This upright carries a 44 kg front door that opens into the house. Heights are from the stone step; depths are from the door's inner face, which is flush with the frame.

- The door is 56 mm thick, 1,930 mm high at its top, and laps the visible opening by 15 mm. It needs 4 mm of edge gap.
- A lip seal works in a 5 mm gap in front of the door's outer face. Its foot needs a groove 4 wide and 6 deep, centred 7 mm from the opening's edge.
- Three butt hinges, 102 mm high and 3 mm thick with 8 mm corners, sit at 260, 1,400 and 1,680 mm. They reach 36.5 mm in from the inner face and take 35 mm screws. Each has four screw holes: 13 mm above and below its middle at 14 mm deep, and 39 mm above and below at 27 mm deep.
- The head's tongue is 18 mm thick, centred 28 mm deep, from 1,934 to 1,975 mm high.
- A hinge pulls or pushes with up to 600 N.
- Room to the masonry is 70 mm from the opening's edge, and 100 mm in depth.
- Outdoors; 120 a year.

The hinge load has to reach the wall, so the jamb is a solid spruce section, 60 x 80 mm and 1,975 mm long, sawn and then routed.

A rebate 19 mm wide gives the 15 mm lap and the 4 mm gap. It is 61 mm deep: the door's 56 mm and the seal's 5 mm. Behind it 41 mm of wood remains, enough to bury the 35 mm hinge screws. The seal's groove is cut into the stop.

The hinge recesses are 3 mm deep, with 8 mm corners that a router leaves anyway, and have pilot holes. Four countersunk 6.5 mm holes for wall screws lie at 150, 700, 1,250 and 1,800 mm, clear of the hinges and hidden by the shut door.

At the top an open slot, 18.2 mm wide, goes right through for the head's tongue. Its drilled inner corners let the square tongue seat.

The model, in CadQuery:

```python
"""Hinge jamb. X is the height over the step, and z = 0 is the opening's edge.
y = 0 is the middle of the door's thickness, 28 mm deep from its inner face; in the finished part the house lies toward -Y."""

import cadquery as cq

CLEAR_H = 1915
JAMB_W, FRAME_D = 60, 80  # most of the frame lies in the plaster
OVERLAP, GAP, SEAL_GAP = 15, 4, 5  # of the leaf in the rebate
FRAME_EDGE_R = 4
KERF_AT, KERF_W, KERF_D = 7, 4, 6  # groove for the seal
ANCHOR_Z = (150, 700, 1250, 1800)
ANCHOR_D = 6
ANCHOR_HOLE_D = 6.5
LEAF_T = 56
TENON_T = 18
GLUE_GAP = 0.1
PILOT_D, PILOT_L, LET_IN_PLAY = 3, 26, 0.5  # for the fittings and their screws
RELIEF_D, RELIEF_IN = 10, 3  # drilled corners let a square tenon into a routed mortise
HINGE_Z = (260, 1400, 1680)
HINGE_L, HINGE_W, HINGE_T, HINGE_R = 102, 89, 3, 8
KNUCKLE_D = 14
HINGE_HOLES = ((-39, 35), (-13, 22), (13, 22), (39, 35))  # along the pin and away from it
FACE = LEAF_T / 2
REBATE, STOP_Y, FRONT_Y = OVERLAP + GAP, -FACE - SEAL_GAP, FACE - FRAME_D
JAMB_L = CLEAR_H + JAMB_W
SLOT_W = TENON_T + 2 * GLUE_GAP
PIN_Y = FACE + KNUCKLE_D / 2 + 1
JAMB_SLOT = (CLEAR_H + REBATE, JAMB_L + RELIEF_D)


def mortise(start, end, depth):
    """The room of a mortise or groove along X, down from z = 0."""
    return (
        cq.Workplane("XY")
        .center((start + end) / 2, 0)
        .rect(end - start, SLOT_W)
        .extrude(-depth)
        .rarray(end - start - 2 * RELIEF_IN, SLOT_W - 2 * RELIEF_IN, 2, 2)
        .circle(RELIEF_D / 2)
        .extrude(-depth)
    )


def hinge_seat():
    """Recess and pilot holes for a hinge leaf, in a timber whose inner face looks to -Y."""
    return (
        cq.Workplane("XY")
        .center(0, -PIN_Y)
        .rect(HINGE_L + LET_IN_PLAY, HINGE_W + LET_IN_PLAY)
        .extrude(-HINGE_T)
        .edges("|Z")
        .fillet(HINGE_R)
        .pushPoints(HINGE_HOLES)
        .circle(PILOT_D / 2)
        .extrude(-PILOT_L)
    )


def frame_timber(start, end):
    """The rebated section; the face toward the opening lies on z = 0, the house toward +Y."""
    timber = (
        cq.Workplane("YZ", origin=(start, 0, 0))
        .polyline([
            (FRONT_Y, -JAMB_W),
            (FACE, -JAMB_W),
            (FACE, -REBATE),
            (STOP_Y, -REBATE),
            (STOP_Y, 0),
            (FRONT_Y, 0),
        ])
        .close()
        .extrude(end - start)
        .edges("|X and <Y and >Z")
        .fillet(FRAME_EDGE_R)
    )
    kerf = (
        cq.Workplane("YZ", origin=(start, 0, 0))
        .center(STOP_Y - KERF_D / 2, -KERF_AT)
        .rect(KERF_D, KERF_W)
        .extrude(end - start)
    )
    return timber.cut(kerf)


def jamb():
    return (
        frame_timber(0, JAMB_L)
        .cut(mortise(*JAMB_SLOT, JAMB_W))
        .copyWorkplane(cq.Workplane("XY", origin=(0, 0, -REBATE)))
        .pushPoints([(z, 0) for z in ANCHOR_Z])
        .cskHole(ANCHOR_HOLE_D, 2 * ANCHOR_D, 90)
    )


part = jamb().mirror("XZ")
for z in HINGE_Z:
    part = part.cut(hinge_seat().translate((z, 0, -REBATE)))

result = part
```
